On an 18650 cell the whole can is the negative pole, right up to the edge round the positive cap. In our pack a bare metal strip, 11 mm wide, is welded to that cap and runs out across the can's edge. A knock could press the two together and short the cell.

Design the piece that prevents this. The can is 18.4 mm in diameter. The cap is 6.6 mm in diameter and stands 1.2 mm above the shoulder. At one joint the strip dips to 0.6 mm above the shoulder. The piece goes on before welding and must stay put. Two per pack, 100,000 a year.

A flat ring over the can's rim does it. The outside is 18.4 mm, equal to the can, so with the ring flush all round the edge is covered wherever the strip crosses it.

The bore is 9 mm. That leaves 1.2 mm round the cap, so the ring drops over it easily and stays out of the weld. What shows inside the bore is the cap's own flange, which is positive like the strip. But the cap does not centre the ring: pushed against it, the ring would bare up to 1.2 mm of the can's edge on the other side. So it must be stuck down through a short guide tube slipped over the can's end, which holds it flush all round.

I use insulating card, 0.3 mm thick. Under the strip's lowest point it still leaves 0.3 mm free, so it never props the strip off the cap. The web is 4.7 mm wide, which die-cuts cleanly and gives the adhesive a good area.

The part in FreeCAD (millimetres):

```python
"""Insulating ring."""

import FreeCAD as App
import Part
from FreeCAD import Vector

CELL_D = 18.4
RING_BORE, RING_T = 9, 0.3

ring = Part.makeCylinder(CELL_D / 2, RING_T).cut(
    Part.makeCylinder(RING_BORE / 2, RING_T + 2, Vector(0, 0, -1))
)

result = ring
Part.show(result)
```
